This is the lower length of a walk-behind machine's tiller. The datum is its hinge axis, which runs across the machine.

At the hinge, a boss of 24 mm diameter and 44 mm length must be welded through the part, between two cheeks 49 mm apart. Two 12 mm stop bars limit the tiller's swing. Each meets it 40 mm up from the hinge, with the bar's centre 31 mm from the tiller's centreline. At 160 mm up the centreline bends by 26°, and there the part is welded to a neck of 40 × 50 mm outside and 34 × 44 mm inside, the 40 mm lying across the machine.

A 6 mm cable comes down inside the neck and must leave at the bottom, past the boss. An operator may lean on the tiller's head with 500 N, 480 mm from the hinge. We build 150 a year.

Carrying on the neck's own section makes the simplest joint and a closed duct for the cable. So this is a sawn length of 40 × 50 × 3 S355 box section, with one cross hole.

The upper end is cut at 13°, half the bend, so that both tubes meet with matching outlines. The lower end is square, 28 mm past the hinge, and left open for the cable.

The 24.4 mm hole is for the 24 mm boss, which is welded in and stands 2 mm proud on each side. A hole of the boss's own size would leave no play to slide it through both walls; the extra 0.4 mm lets it in, and the welds close the 0.2 mm gap round it. Inside, 22 - 12 = 10 mm remain between boss and wall, enough for the 6 mm cable.

Leaning on the head gives 500 N × 0.44 m = 220 Nm at the stop bar. The section modulus is about 6.5 cm³, so the tube sees 34 MPa. The bar bears across the face's whole 28 mm flat, right up to the rounded corners, which pass much of its push into the side walls.

CAD program (CadQuery, mm):

```python
"""Tiller foot."""

import math
import cadquery as cq

TUBE_CORNER = 6
TILLER_SECTION = (40, 50, 3)
TILLER_HEEL = 28
TILLER_LOWER = 160
TILLER_KINK = 26
TILLER_BOSS_D = 24
SLOT_PLAY = 0.4  # lets the boss slide through both walls before it is welded

w, h, wall = TILLER_SECTION
lean = h / 2 * math.tan(math.radians(TILLER_KINK / 2))

# a box section along x; the far end is raked so that its top leans forward
outer = (
    cq.Workplane("XZ")
    .polyline(
        [
            (-TILLER_HEEL, -h / 2),
            (TILLER_LOWER - lean, -h / 2),
            (TILLER_LOWER + lean, h / 2),
            (-TILLER_HEEL, h / 2),
        ]
    )
    .close()
    .extrude(w / 2, both=True)
    .edges("|X")
    .fillet(TUBE_CORNER)
)
bore = (
    cq.Workplane("YZ", origin=(-TILLER_HEEL - h, 0, 0))
    .rect(w - 2 * wall, h - 2 * wall)
    .extrude(TILLER_LOWER + TILLER_HEEL + 2 * h)
    .edges("|X")
    .fillet(TUBE_CORNER - wall)
)
boss_hole = cq.Workplane("XZ").circle((TILLER_BOSS_D + SLOT_PLAY) / 2).extrude(30, both=True)

result = outer.cut(bore).cut(boss_hole)
```
